In a small indoor robot, a coil spring presses each drive wheel's swing arm down. A fixed upright post passes through spring and arm. This part sits on the post, holds the spring's upper end and limits the arm's rise.

Heights are measured down from the post's end:
- Post: 10 mm diameter, with an M6 thread in its end. A screw there holds a steel washer, 17 mm across and 3 mm thick, on the post's end; this part bears up against it.
- Spring: 38 mm outside, 33 mm inside; 66 mm long at rest, standing on the arm's top face at 70 mm.
- The arm must be stopped after rising 12 mm, by a rubber ring 20 mm across and 4 mm thick that lies under this part.
- As the arm swings, the spring's foot moves up to 7 mm sideways.
- Load: 62 N from the spring at rest; up to 240 N from spring and stop together.
- Indoors, near mopped floors. It should run quietly.
- 600 a year.

Spring, post and stop can share one turned piece. I make it from acetal, which doesn't rust and lets a coil rub without squeaking.

The flange is 40 mm across, enough to cover the 38 mm spring, and 4 mm thick, which puts the spring's end at its 66 mm length. Below it a 32 mm spigot, 5 mm long, centres the coil with 0.5 mm of room all round. A 0.5 mm chamfer leads it on.

The shank runs down to 54 mm: 70 less the 12 mm of travel and the 4 mm ring. At 20 mm across it matches the ring and leaves 6.5 mm to the coil, which shifts about 6 mm at the shank's end. Its section is 232 mm², so even the whole 240 N makes only 1 MPa. The bore is 10.2 mm, a sliding fit on the post.

CAD program (CadQuery, mm):

```python
"""Spring sleeve."""

import cadquery as cq

POST_D = 10
BUMP_D = 20
SLEEVE_L = 54
SLEEVE_FLANGE = (40, 4)
SLEEVE_SPIGOT = (32, 5)
SLEEVE_BORE = POST_D + 0.2

# centres the spring
spigot = (
    cq.Workplane("XY")
    .circle(SLEEVE_SPIGOT[0] / 2)
    .extrude(-(SLEEVE_FLANGE[1] + SLEEVE_SPIGOT[1]))
    .faces("<Z")
    .edges()
    .chamfer(0.5)
)

flange = cq.Workplane("XY").circle(SLEEVE_FLANGE[0] / 2).extrude(-SLEEVE_FLANGE[1])

sleeve = (
    cq.Workplane("XY")
    .circle(BUMP_D / 2)
    .extrude(-SLEEVE_L)
    .faces("<Z")
    .edges()
    .chamfer(0.5)
    .union(spigot)
    .union(flange)
    .faces(">Z")
    .workplane(origin=(0, 0, 0))
    .hole(SLEEVE_BORE)
)

result = sleeve
```
